A toy robot wears a gloss black bumper across its front, with an X of small pyramids as its character art shows. Datum: floor under mid-axle; X forward, Z up, mm.
- It lies on the body's skin, whose level sections are superellipses centred on x 3, with the half width drawn in by 0.026 mm for each mm ahead of it. Foremost x, half width and exponent: 69.5, 64, 2.35 at z 52; 69.5, 62.5, 2.15 at z 82; 68.5, 61, 2.05 at z 112.
- Its lower edge follows the body's, at z 42.5 in the middle, 38.5 at y ±44 and 32 at y ±70.
- It hides 6 mm holes at y ±14.5, z 62, and a moulding mark at y 0, z 66.
- Cups in the body, 4.9 across at y ±31, z 69, end at x 55. 2.2 x 8 screws come through them from inside.
- Beyond y ±46 it keeps 50.9 from the axle (x 0, z 38), for the mudguards.
- It meets furniture at 0.35 m/s.
- 30,000 a year.

Black ABS gives the gloss straight from the mould, with no painting. The plate is 2.6 mm thick, follows the skin and is 52 mm high in the middle, which covers both holes and the mark.

The X has fifteen columns of pyramids, 1.2 mm high on 2.9 mm bases. They stand square to the skin in plan, so the outer ones turn away from the draw. At y 37.5 the plate's face has turned about 36°, but the pyramids' flanks slope at 46°. That leaves about 10° of draft, so the whole face pulls straight forward without slides.

Two bosses, 4.6 mm across at their tips, reach into the body's cups and both locate and hold the bumper. Their 1.75 mm pilots take the screws from inside, so no screw shows on the face. The bosses set the plate's thickness: their walls are 1.55 mm thick at the root, where about 60% of the plate is the usual limit. On a 1.8 mm plate they would be 86% and leave sink marks in the bare gloss before them; on 2.6 mm they are 60%. The ends are cut to clear the mudguards, and the top edge is rounded by 0.7 mm.

CAD program (FreeCAD, mm):

```python
"""Front bumper."""

import FreeCAD as App
import Part
from FreeCAD import Vector
from math import cos, hypot, radians, sin, tan

BODY = [
    (22, 69, 69, 66, 2.5, 2.6),
    (52, 69.5, 70, 64, 2.35, 2.6),
    (82, 69.5, 70.5, 62.5, 2.15, 2.6),
    (112, 68.5, 71, 61, 2.05, 2.55),
    (142, 66, 71, 59, 2, 2.5),
    (172, 61.5, 71, 57.5, 2, 2.45),
    (202, 55.5, 69, 56, 2, 2.4),
    (232, 49, 62.5, 51.5, 2, 2.3),
    (262, 42, 45, 39.5, 2, 2.3),
]
DRAFT = 0.7
SEAM = 3  # x of the joint between the shells
SEAM_DRAFT = 1.5
FRONT_HEM = [(0, 42.5), (29, 41), (44, 38.5), (54, 36.5), (70, 32)]  # y, z
ARCH_R, ARCH_Y, ARCH_TAPER = 50.9, 46, 3
GLUE = 0.05  # bond line
BUMPER_T, BUMPER_ROUND = 2.6, 0.7  # the bosses' 1.55 walls are 60% of the plate, against sink marks
BUMPER_TOP = [(0, 94.5), (14, 94), (29, 92), (39, 90), (43.5, 87), (46.5, 80), (51, 72.5), (56, 65), (61, 59)]  # y, z
FRONT_BUMPER_Z = 69
BUMPER_SCREW_Y, BUMPER_BOSS = 31, 8
PYRAMID, PYRAMID_H, PYRAMID_PITCH, PYRAMID_SAG = 2.9, 1.2, 4.4, 0.0024
PYRAMID_COLUMNS = [(0, 0, 2), (6, 0, 3), (12, 0, 4), (17.5, 1, 5), (23, 2, 5), (28, 3, 5), (33, 4, 5), (37.5, 5, 5)]
AXLE_Z = 38
SMALL = (2.2, 8, 4.2, 1.83, 1.75, 2.5, 4.6)
UP = Vector(0, 0, 1)
AHEAD = Vector(1, 0, 0)
SIDES = (1, -1)  # left, right


def post(tip, way, d, length, draft=DRAFT):
    """A boss or core pin, d across at its tip, that widens along way."""
    return Part.makeCone(d / 2, d / 2 + length * tan(radians(draft)), length, tip, way)


def cored(mouth, way, d, depth, lead=0.3):
    """A deep hole with a lead-in and draft, d across 4 mm under its mouth."""
    slope = tan(radians(0.55))
    neck = d / 2 + (4 - lead) * slope
    lead_in = Part.makeCone(d / 2 + lead, neck, lead, mouth, way)
    return lead_in.fuse(Part.makeCone(neck, d / 2 - (depth - 4) * slope, depth - lead, mouth + way * lead, way))


def paired(points):
    """Half an outline (y, z), from the middle outward, with its mirror image."""
    return [(-y, z) for y, z in points[:0:-1]] + list(points)


def row(z):
    """The body's section at any height."""
    k = min(max(int((z - BODY[0][0]) // (BODY[1][0] - BODY[0][0])), 0), len(BODY) - 2)
    t = (z - BODY[k][0]) / (BODY[k + 1][0] - BODY[k][0])
    return [a + t * (b - a) for a, b in zip(BODY[k], BODY[k + 1])]


def half_section(z, inset):
    """Reach from the seam, half width and fullness of the front half, inset from the skin."""
    below, here, above = row(z - 1), row(z), row(z + 1)
    square = lambda i: here[i] - inset * hypot(1, (above[i] - below[i]) / 2)
    return square(1) - SEAM, square(3), here[4]


def skin_point(z, angle, inset):
    reach, half, full = half_section(z, inset)
    c, s = cos(radians(angle)), sin(radians(angle))
    r = (abs(c) ** full + abs(s) ** full) ** (-1 / full)
    return Vector(SEAM + reach * r * c, (half - reach * r * c * tan(radians(SEAM_DRAFT))) * r * s, z)


def skin_at(z, y, inset):
    """The point of the skin's left side at height z with that y."""
    low, high = 0, 90
    for _ in range(30):
        middle = (low + high) / 2
        point = skin_point(z, middle, inset)
        low, high = (low, middle) if point.y > y else (middle, high)
    return point


def skin_edge(z, inset):
    """A cubic spline through the skin's points, one knot apart, with set tangents at the seam."""
    reach = half_section(z, inset)[0]
    lean, step = tan(radians(SEAM_DRAFT)), reach * radians(15)
    points = [skin_point(z, angle, inset) for angle in range(-90, 91, 15)]
    start, finish = Vector(1, lean, 0) * step, Vector(-1, lean, 0) * step
    poles = [points[0], points[0] + start / 3, *points[1:-1], points[-1] - finish / 3, points[-1]]
    # solve for the inner poles by relaxation
    for _ in range(30):
        poles[2] = (points[1] * 12 - poles[1] * 3 - poles[3] * 2) / 7
        for k in range(3, 12):
            poles[k] = (points[k - 1] * 6 - poles[k - 1] - poles[k + 1]) / 4
        poles[12] = (points[11] * 12 - poles[13] * 3 - poles[11] * 2) / 7
    curve = Part.BSplineCurve()
    curve.buildFromPolesMultsKnots(poles, [4] + [1] * 11 + [4], [float(k) for k in range(13)], False, 3)
    return curve.toShape()


def hull(inset, past=0):
    """The front half of the body as a solid, inset from its skin and running past the seam."""
    sections = []
    for z, *_ in BODY:
        edge = skin_edge(z, inset)
        a, b = skin_point(z, -90, inset), skin_point(z, 90, inset)
        on = Vector(-past, 0, 0)
        corners = [b, b + on, a + on, a] if past else [b, a]
        lines = [Part.LineSegment(p, q).toShape() for p, q in zip(corners, corners[1:])]
        sections.append(Part.Wire([edge] + lines))
    return Part.makeLoft(sections, True, False, False, 8)


def arches():
    """The room that the two fenders take out of shells and bumper."""
    rooms = []
    for side in SIDES:
        ends = []
        for out in (0, 28):
            r, y = ARCH_R - out * tan(radians(ARCH_TAPER)), side * (ARCH_Y + out)
            left, right = Vector(-r, y, AXLE_Z), Vector(r, y, AXLE_Z)
            arc = Part.Arc(left, Vector(0, y, AXLE_Z + r), right).toShape()
            sides = Part.makePolygon([right, Vector(r, y, 0), Vector(-r, y, 0), left])
            ends.append(Part.Wire([arc] + sides.Edges))
        rooms.append(Part.makeLoft(ends, True, True))
    return rooms


def bumper_screws():
    """Where the bumper's bosses end, inside the shell's cups."""
    x = round(skin_at(FRONT_BUMPER_Z, BUMPER_SCREW_Y, 0).x) - BUMPER_BOSS
    return [Vector(x, side * BUMPER_SCREW_Y, FRONT_BUMPER_Z) for side in SIDES]


def pyramids(middle):
    """The studded X on a bumper."""
    studs, lift = [], -GLUE - BUMPER_T
    squares = []
    for w, h in ((PYRAMID + 0.8, -0.4), (0.4, PYRAMID_H)):
        corners = [(-1, -1), (1, -1), (1, 1), (-1, 1), (-1, -1)]
        squares.append(Part.makePolygon([Vector(x * w / 2, y * w / 2, h) for x, y in corners]))
    shape = Part.makeLoft(squares, True, True)
    for y, first, last in PYRAMID_COLUMNS:
        for k in range(-last, last + 1):
            if abs(k) >= first:
                z = middle + k * PYRAMID_PITCH - PYRAMID_SAG * y * y
                at, beside = skin_at(z, y, lift), skin_at(z, y + 0.2, lift)
                along = (beside - at).normalize() if y else Vector(0, 1, 0)
                for side in SIDES if y else (1,):
                    normal = Vector(along.y, -side * along.x, 0)
                    turn = App.Rotation(UP, normal.cross(UP), normal)
                    place = App.Placement(Vector(at.x, side * y, z), turn)
                    studs.append(shape.transformed(place.toMatrix()))
    return studs


def bumper(outline, middle):
    plate = outline.common(hull(-GLUE - BUMPER_T)).cut(hull(-GLUE, 4))
    brow = max((edge for edge in plate.Edges if edge.CenterOfMass.z > middle), key=lambda edge: edge.CenterOfMass.x)
    plate = plate.makeFillet(BUMPER_ROUND, [brow])
    plate = plate.cut(arches())
    inside = hull(-BUMPER_T / 2)
    plate = plate.fuse([post(at, AHEAD, SMALL[6], 14).common(inside) for at in bumper_screws()])
    plate = plate.cut([cored(at, AHEAD, SMALL[4], BUMPER_BOSS - 0.5) for at in bumper_screws()])
    return plate.fuse(pyramids(middle)).removeSplitter()


top = [Vector(SEAM + 10, y, z) for y, z in paired(BUMPER_TOP)]
hem = [Vector(SEAM + 10, y, z) for y, z in paired(FRONT_HEM)]
top_curve, hem_curve = Part.BSplineCurve(), Part.BSplineCurve()
top_curve.interpolate(top)
hem_curve.interpolate(hem)
outline = Part.Face(Part.Wire([
    top_curve.toShape(),
    Part.LineSegment(top[-1], hem[-1]).toShape(),
    hem_curve.toShape(),
    Part.LineSegment(hem[0], top[0]).toShape(),
])).extrude(AHEAD * 70)

result = bumper(outline, FRONT_BUMPER_Z)
Part.show(result)
```
